Design the ring that grips a plain, lightly oiled shaft and stops a hub from sliding along it. The shaft measures 29.95 to 30.00 mm, and the ring must slide on by hand when loose.

Take the shaft axis at mid-width as datum. One M6 × 18 socket cap screw (head 10 mm across, 6 mm high) draws the ring shut. Its axis lies 21.3 mm from the shaft axis, square to it and at mid-width. The underside of its head sits 6.8 mm above the plane through the shaft axis that is square to the screw. It pulls with 6 to 8.2 kN, and the ring must spring open again when it is slackened.

The hub bears on one end face with up to 1.5 kN. That face must run true to the bore within 0.1 mm and be recognisable by eye. There is 17 mm of length and a 65 mm swept circle. Expect water and mild cleaner. We need 20,000 a year.

The ring has to bend, spring back and stay free of rust, so I turn it from cold-drawn 303 stainless bar with at least 300 MPa proof stress. At 54 mm outside it comes from 55 mm bar.

The bore is 30.03 mm, to slide over the largest shaft. A 1.6 mm slit splits the ring on the screw's side. The smallest shaft needs about 0.4 mm of closure at the screw, so on a shaft the jaws never meet. The same saw pass cuts a relief opposite, leaving an 8.7 mm wall as the hinge.

The 10.5 mm counterbore gives the head a flat seat and, in a 15 mm width, leaves 2.25 mm each side. A 6.6 mm hole lets the shank turn freely in the upper jaw; the lower jaw is tapped right through.

The hub face is cut in one chucking with the bore, and so is the 0.1 mm deep ring groove that marks it.

CAD program (FreeCAD, mm):

```python
"""Collar."""

import math

import FreeCAD as App
import Part
from FreeCAD import Vector

SHAFT_D = 30  # plain shaft, ISO 286 h6 to h9
BORE_D = SHAFT_D + 0.03  # middle of +0.012/+0.050, to slide on by hand
OUTER_D = 54
WIDTH = 15
CHAMFER = 0.8  # rim and bore, on both faces
GROOVE_D = 42  # marks the face that is cut in one chucking with the bore
GROOVE_RADIUS, GROOVE_DEPTH = 0.75, 0.1  # round-bottomed
SLIT = 1.6  # width of the saw
RELIEF_END = 18.3  # from the axis; the wall behind it is the hinge
SCREW_X = 21.3
SEAT_Z = 6.8
COUNTERBORE_D = 10.5
CLEARANCE_D = 6.6  # ISO 273 medium
DRILL_POINT = 140  # the clearance drill's point chamfers the thread's mouth
THREAD_D = 6

# Turned ring with its chamfers and face groove
r1, r2, y = BORE_D / 2, OUTER_D / 2, WIDTH / 2
section = Part.Face(Part.makePolygon([
    Vector(r1 + CHAMFER, -y, 0),
    Vector(r2 - CHAMFER, -y, 0),
    Vector(r2, -y + CHAMFER, 0),
    Vector(r2, y - CHAMFER, 0),
    Vector(r2 - CHAMFER, y, 0),
    Vector(r1 + CHAMFER, y, 0),
    Vector(r1, y - CHAMFER, 0),
    Vector(r1, -y + CHAMFER, 0),
    Vector(r1 + CHAMFER, -y, 0),
]))
groove_center = Vector(GROOVE_D / 2, -y + GROOVE_DEPTH - GROOVE_RADIUS, 0)
groove = Part.Face(Part.Wire(Part.makeCircle(GROOVE_RADIUS, groove_center)))
section = section.cut(groove).Faces[0]
collar = section.revolve(Vector(0, 0, 0), Vector(0, 1, 0), 360)

# Counterbore and clearance hole in the upper jaw, thread through the lower one
down = Vector(0, 0, -1)
seat = Vector(SCREW_X, 0, SEAT_Z)
mouth = Vector(SCREW_X, 0, -SLIT / 2)
mouth_depth = (CLEARANCE_D - THREAD_D) / 2 / math.tan(math.radians(DRILL_POINT / 2))
collar = collar.cut(Part.makeCylinder(COUNTERBORE_D / 2, OUTER_D / 2, seat))
collar = collar.cut(Part.makeCylinder(CLEARANCE_D / 2, SEAT_Z, seat, down))
collar = collar.cut(Part.makeCylinder(THREAD_D / 2, OUTER_D / 2, mouth, down))
collar = collar.cut(Part.makeCone(CLEARANCE_D / 2, THREAD_D / 2, mouth_depth, mouth, down))

# One saw cut makes the slit and, across the bore, the relief
saw = Part.makeBox(OUTER_D, 2 * WIDTH, SLIT, Vector(-RELIEF_END, -WIDTH, -SLIT / 2))
collar = collar.cut(saw).removeSplitter()

result = collar
Part.show(result)
```
